- Job: houses the last reducer of a robot's wrist and carries it, the tool and the load on the wrist body.
- Datum: the wrist body's end face, distances toward the tool.
- Wrist body: 102 square with corners of 20 radius, a 90 bore, and four M5 threads on an 80 square.
- Reducer: flange 90 across from −2 to 6, with twelve M3 screw holes on an 84 circle. Its body is 69.96 across up to 42, and its turning output ends at 43. It is fitted from the wrist's side.
- Tool flange: 63 across, from 43 to 58, turning with the output. Leave at least 10 mm of its rim free for tools.
- Loads: 25 kg centred 80 beyond the tool flange; 137 N·m bending and 74 N·m torque at an emergency stop.
- The tool axis needs a gauge hole for its zero position, in line with the dowel hole in the tool flange's face.
- Splashed coolant, IP54. 300 a year.

Since the reducer comes in from behind, the nose can be a closed, smooth shell with none of the reducer's screws on the outside. It is turned from 6061-T6 bar, and its square flange and holes are then milled. At 300 a year that needs no pattern.

The flange matches the wrist's 102 mm square and is 10 mm thick. Four M5 screws sit in counterbores. At 137 N·m each one on the loaded side sees 137 / (2 × 0.08) = 0.86 kN.

Inside, a 70 mm bore centres the reducer's body. A shoulder at 6 mm meets its flange and holds the twelve M3 threads. The outside stays 94 mm across up to 21 mm, so those threads have 3.5 mm of wall beside them. Beyond that only the reducer's body has to be covered, and the nose steps down to 77 and then 75 mm.

It ends at 44.5 mm with a lip of 64 mm bore, which covers the reducer's edge and clears the tool flange by 0.5 mm. This leaves 13.5 mm of the rim free. Coolant can pass that gap and creep along the reducer's body, so the shoulder takes flange sealant, as does the end face on the wrist. A 4 mm hole in the square's side takes the gauge.

The part in build123d (millimetres):

```python
"""Wrist nose. It houses the reducer of J6, the tool axis, which is screwed into it from behind.
z runs along that axis toward the tool, and the wrist body's end face lies at z = 73."""

import math
from collections import namedtuple
from build123d import *

LEAD = 0.8
Wave = namedtuple("Wave", "od flange circle screw body depth top length bore shaft out out_circle out_count out_screw hub hub_circle hub_screw proud")
SW6 = Wave(90, 8, 84, 3, 70, 2, 45, 52.5, 21, 26, 62, 46, 8, 4, 34, 27.5, 3, 1)  # size 20, with its flange at the input end
WRIST_W = 102
WRIST_Z = 73
WRIST_ROUND = 20
NOSE_T, NOSE_STEP, NOSE_R, NOSE_Z, NOSE_PITCH = 10, (47, 94), (38.5, 37.5), 117.5, 80  # plate; radius and end of the step; the nose at its root and its tip
J6_Z = 71
TOOL_D = 63
PITCH = {3: 0.5, 4: 0.7, 5: 0.8, 6: 1, 8: 1.25, 10: 1.5, 12: 1.75, 16: 2}
CLEAR = {3: 3.4, 4: 4.5, 5: 5.5, 6: 6.6, 8: 9, 10: 11, 12: 13.5}
POINT, TWIST_POINT = math.tan(math.radians(20)), math.tan(math.radians(31))  # of a 140 and of a 118 degree drill


def polar(r, angle, centre=(0, 0)):
    return centre[0] + r * math.cos(math.radians(angle)), centre[1] + r * math.sin(math.radians(angle))


def ring(circle, count, start=0, centre=(0, 0)):
    """Points on a bolt circle."""
    return [polar(circle / 2, start + 360 * k / count, centre) for k in range(count)]


def rounded(points):
    """Corners (u, v) or (u, v, radius) of a closed outline as (arc start, arc middle, arc end, centre); a sharp corner has no centre."""
    out = []
    for before, corner, after in zip([points[-1], *points], points, [*points[1:], points[0]]):
        p = complex(*corner[:2])
        if len(corner) < 3 or not corner[2]:
            out.append((p, p, p, None))
            continue
        a, b = (complex(*q[:2]) - p for q in (before, after))
        a, b = a / abs(a), b / abs(b)
        half, way = math.acos((a * b.conjugate()).real) / 2, (a + b) / abs(a + b)
        centre = p + way * corner[2] / math.sin(half)
        out.append((p + a * corner[2] / math.tan(half), centre - way * corner[2], p + b * corner[2] / math.tan(half), centre))
    return out


def outline(points, plane=Plane.XY):
    """A sketch from its corners."""
    corners, edges = rounded(points), []
    spot = lambda c: plane.from_local_coords((c.real, c.imag))
    for (start, middle, end, centre), following in zip(corners, [*corners[1:], corners[0]]):
        if centre is not None:
            edges.append(Edge.make_three_point_arc(spot(start), spot(middle), spot(end)))
        if abs(following[0] - end) > 1e-6:
            edges.append(Edge.make_line(spot(end), spot(following[0])))
    face = Face(Wire(edges))
    return face if face.normal_at().dot(plane.z_dir) > 0 else -face


def oblong(u0, u1, v0, v1, radius=0):
    return [(u0, v0, radius), (u1, v0, radius), (u1, v1, radius), (u0, v1, radius)]


def level(z, x=0, y=0):
    return Plane((x, y, z), (1, 0, 0), (0, 0, 1))


def spin(points, origin=(0, 0, 0), axis=(0, 0, 1), mode=Mode.ADD):
    """Revolves a half section (radius, height) about an axis."""
    axis = Vector(axis)
    radial = Vector(0, 0, 1) if axis.Y or axis.X else Vector(1, 0, 0)
    return revolve(outline(points, Plane(origin, radial, radial.cross(axis))), Axis(origin, axis), mode=mode)


class Holes(namedtuple("Holes", "plane points d depth kind through head pitch point spare", defaults=("drill", False, None, None, POINT, 3))):
    """Like holes that start on a plane and run along its z by depth, or against it.
    kind: drill, tap, ream, sink (countersunk to the diameter in head) or seat (a flat-bottomed bore with a lead-in); head: a counterbore's diameter and depth;
    spare: pitches that are drilled under a blind thread."""

    @property
    def lead(self):
        return self.pitch or PITCH[self.d]

    @property
    def drilled(self):
        """Depth of the drill's full diameter."""
        return abs(self.depth) + (0 if self.through else self.spare * self.lead if self.kind == "tap" else 2 if self.kind == "ream" else 0)

    @property
    def core(self):
        """Diameter of the drill."""
        if self.kind == "ream":
            return round(self.d - 0.2, 1) if self.d < 13 else round(self.d) - 0.5
        return round(self.d - self.lead + 0.001, 1) if self.kind == "tap" else self.d

    def mouths(self, sunk=0):
        """A place at each hole, its z pointing out of the metal."""
        way = math.copysign(1, self.depth)
        return [Plane(self.plane.from_local_coords((*p, way * sunk)), self.plane.x_dir, self.plane.z_dir * -way).location for p in self.points]

    def section(self):
        r, deep, core = self.d / 2, abs(self.depth), self.core / 2
        if self.kind == "seat":
            return [(0, 0.5), (r + LEAD + 0.5, 0.5), (r, -LEAD), (r, -deep), (0, -deep)]
        if self.kind == "sink":
            top = [(0, 3), (self.head / 2 + 3, 3), (r, r - self.head / 2)]
        else:
            top = [(0, 3), (self.head[0] / 2, 3), (self.head[0] / 2, -self.head[1]), (r, -self.head[1])] if self.head else [(0, 0.5), (r, 0.5)]
        if self.through:
            return [*top, (r, -deep), (0, -deep)]
        return [*top, (r, -deep), *([(core, -deep), (core, -self.drilled)] if core < r else []), (0, -self.drilled - core * self.point)]


def drill(*groups):
    for holes in groups:
        tool = Solid.revolve(outline(holes.section(), Plane.XZ), 360, Axis.Z)
        add([mouth * tool for mouth in holes.mouths()], mode=Mode.SUBTRACT)


def square(u, v=None):
    return [(a * u / 2, b * (v or u) / 2) for a, b in ((1, 1), (-1, 1), (-1, -1), (1, -1))]


def on_face(origin, out):
    return Plane(origin, z_dir=out)


def zero_hole(at, out):
    """One of a pair across a joint; a gauge with two pins enters both when the axis stands at zero"""
    return Holes(on_face(Vector(at) + out, out), [(0, 0)], 4, -4, point=TWIST_POINT)


X = (1, 0, 0)
J6_OUT = J6_Z + SW6.top
NOSE_HOLES = Holes(level(WRIST_Z + NOSE_T), square(NOSE_PITCH), CLEAR[5], -NOSE_T - 1, through=True, head=(9.2, 5.2))
J6_TAPS = Holes(level(J6_Z + SW6.flange), ring(SW6.circle, 12), SW6.screw, 7, "tap")
J6_NOSE_ZERO = zero_hole((WRIST_W / 2, 0, WRIST_Z + NOSE_T / 2), X)  # its mate is the flange's dowel hole
NOSE_OUTLINE = oblong(-WRIST_W / 2, WRIST_W / 2, -WRIST_W / 2, WRIST_W / 2, WRIST_ROUND)
NOSE_BORE, NOSE_LIP = TOOL_D / 2 + 0.5, J6_OUT - SW6.proud + 0.3
NOSE_OUTSIDE = [(NOSE_BORE, NOSE_Z), (NOSE_R[1], NOSE_Z, 3), (NOSE_R[0], NOSE_STEP[1] + 1, 2), (*NOSE_STEP, 4), (NOSE_STEP[0], WRIST_Z + NOSE_T)]
NOSE_INSIDE = [(SW6.od / 2 + 0.1 + LEAD, WRIST_Z), (SW6.od / 2 + 0.1, WRIST_Z + LEAD), (SW6.od / 2 + 0.1, J6_Z + SW6.flange), (SW6.body / 2 + LEAD, J6_Z + SW6.flange),
    (SW6.body / 2, J6_Z + SW6.flange + LEAD), (SW6.body / 2, NOSE_LIP), (NOSE_BORE, NOSE_LIP)]

with BuildPart() as nose:
    extrude(outline(NOSE_OUTLINE, level(WRIST_Z)), NOSE_T)
    spin([(0, NOSE_Z), *NOSE_OUTSIDE[1:], (0, WRIST_Z + NOSE_T)])
    spin([(0, WRIST_Z), *NOSE_INSIDE, (NOSE_BORE, NOSE_Z), (0, NOSE_Z)], mode=Mode.SUBTRACT)
    drill(NOSE_HOLES, J6_TAPS, J6_NOSE_ZERO)

result = nose.part
```
